The electronics of a motorised toy hand sit in a closed box on its frame. This is the half that holds the battery and carries the circuit board.

Datum: the frame's face, midway between two pins; z points away from the frame.
- Pins at x = ±20 mm, y = 0. Each enters by 4 mm into a 4.9 mm hole and spreads its lips behind it. Its collar, 5.9 mm across, stands 0.8 mm out of the frame and has to sink into the box. Each lets go at 25 N.
- Battery: 35 x 26 x 13 mm, soft, with leads at one end. It must not touch the pins.
- Board: 59 x 27.4 x 1.6 mm, its upper face at z = 24 mm, where the cover begins. A foam pad presses the battery down from it.
- Two self-tapping screws, 2.2 x 9.5 mm, at (-25.5, 9) and (25.5, -9) mm, with heads at z = 25.5 mm.
- Room: 64 x 32 mm.
- Pulling out a charging plug at (-20, -9.5) mm tugs at the box with up to 20 N.
- The cells may be reached only with a tool.
- 20,000 a year.

Everything in this half can be reached from its open side or through its floor, so it is one deep ABS tray, moulded without side cores. Outside it measures 63.4 x 31.8 mm at the seam, with 1.6 mm walls and draft toward the floor.

Pins come first. Their holes have short bosses, so that the lips spread 3 to 4 mm above the frame. The battery lies on ribs at 4.4 mm, clear of them. More ribs stand beside it and at its ends, with 0.4 mm of play all round. So the soft pack is held but not squeezed, and its top lies at 17.4 mm.

The end ribs go on up along the long walls to 22.4 mm and carry the board's edges. Two screw bosses end at the same height. From their heads at 25.5 mm the screws reach down to 16 mm, so 6.4 mm of screw, tip included, sits in each. The bosses are cored from below against sink marks.

The charging plug lies 9.5 mm to the side of one pin. A tug of 20 N therefore falls on that pin alone and also levers at it, which can exceed the 25 N at which it lets go. So the box has to be held while the plug is pulled out.

The model, in build123d:

```python
"""Box shell."""

import math
from functools import cache
from build123d import *

U = 8                                       # pitch of holes and studs
PLAY = 0.1                                  # each face stands back from the grid by this
DRAFT = 0.6
LEAN = math.tan(math.radians(DRAFT))
BEAM_W = 7.4
HOLE, RECESS, RECESS_DEEP = 4.9, 6.2, 0.9   # pin hole, and the seat for a collar or lip at each mouth
Z = Vector(0, 0, 1)
ON_FLOOR = (Align.CENTER, Align.CENTER, Align.MIN)


def spun(profile):
    """A solid of revolution about z from (radius, z) corners."""
    with BuildPart() as body:
        with BuildSketch(Plane.XZ):
            Polygon(*profile, align=None)
        revolve(axis=Axis.Z)
    return body.part


@cache
def pin_hole(thick=U, beyond=0):
    """The cutter of a pin hole through `thick` of the grid, about the origin."""
    end, floor = thick / 2 + beyond, thick / 2 - RECESS_DEEP
    mouth = lambda side: [(HOLE / 2 + floor * LEAN, side * floor), (RECESS / 2, side * floor), (RECESS / 2 + (RECESS_DEEP + beyond) * LEAN, side * end)]
    return spun([(0, -end), *mouth(-1)[::-1], (HOLE / 2, 0), *mouth(1), (0, end)])


def cut(cutter, places):
    """Takes a cutter out of the part that is being built, at each place."""
    if places:
        with Locations(*places):
            add(cutter, mode=Mode.SUBTRACT)


BOX_L = 8 * U - 0.6
BOX_W = 4 * U - 2 * PLAY
BOX_SEAM = 24
BOX_WALL = 1.6
BOX_PINS, RIB = [(-2.5 * U, 0), (2.5 * U, 0)], 1.4
BOX_SCREWS = [(-25.5, 9), (25.5, -9)]
SCREW_D = 2.2
SCREW_LONG = 9.5
BOARD_W = 27.4
BOARD_T = 1.6
PACK_L, PACK_W, PACK_T = 35, 26, 13                                     # two lithium pouch cells 602530 with their protection board, over the sleeve
PACK_PLAY, PACK_FLOOR = 0.4, 4.4                                        # it lies on ribs, above the ends of the box's pins
PACK_TOP = PACK_FLOOR + PACK_T


def box_body(z, high, inset=0):
    """The box's outline from the seam toward its back (high < 0) or its face, with draft."""
    with BuildPart() as body:
        with BuildSketch(Plane.XY.offset(z)):
            RectangleRounded(BOX_L - 2 * inset, BOX_W - 2 * inset, 3 - inset)
        extrude(amount=abs(high), dir=Z * math.copysign(1, high), taper=DRAFT)
    return body.part


boss, top = SCREW_D, BOX_SEAM - BOARD_T
with BuildPart() as shell:
    add(box_body(BOX_SEAM, PLAY - BOX_SEAM))
    add(box_body(BOX_SEAM, BOX_WALL + PLAY - BOX_SEAM, BOX_WALL), mode=Mode.SUBTRACT)
    with Locations(*[(x, y, 1) for x, y in BOX_PINS]):
        Cone(BEAM_W / 2 + 0.1, BEAM_W / 2, U / 2 - RECESS_DEEP - 1, align=ON_FLOOR)
    with Locations(*[(x, y, 1) for x, y in BOX_SCREWS]):
        Cone(boss + 0.25, boss, top - 1, align=ON_FLOOR)
    with Locations(*[(x, y, top) for x, y in BOX_SCREWS]):
        Cone(0.8, 0.9, SCREW_LONG - 1, align=(Align.CENTER, Align.CENTER, Align.MAX), mode=Mode.SUBTRACT)
    with Locations(*BOX_SCREWS):
        Cone(1.4, 1.2, 12, align=ON_FLOOR, mode=Mode.SUBTRACT)
    wall, ends = BOX_W / 2 - 1, PACK_L + 2 * PACK_PLAY + RIB
    # pairs of ribs on both long walls: under the battery, beside it, at its ends, and under the board's edges
    for apart, reach, high in ((2 * U, 0, PACK_FLOOR), (2 * U, PACK_W / 2 + PACK_PLAY, PACK_TOP), (ends, U + 1, PACK_TOP), (ends, BOARD_W / 2 - 1.5, top)):
        with BuildSketch(Plane.XY.offset(1)):
            with GridLocations(apart, wall + reach, 2, 2):
                Rectangle(RIB, wall - reach)
        extrude(amount=high - 1, taper=DRAFT)
    cut(pin_hole(U / 2), [(x, y, U / 4) for x, y in BOX_PINS])

result = shell.part
```
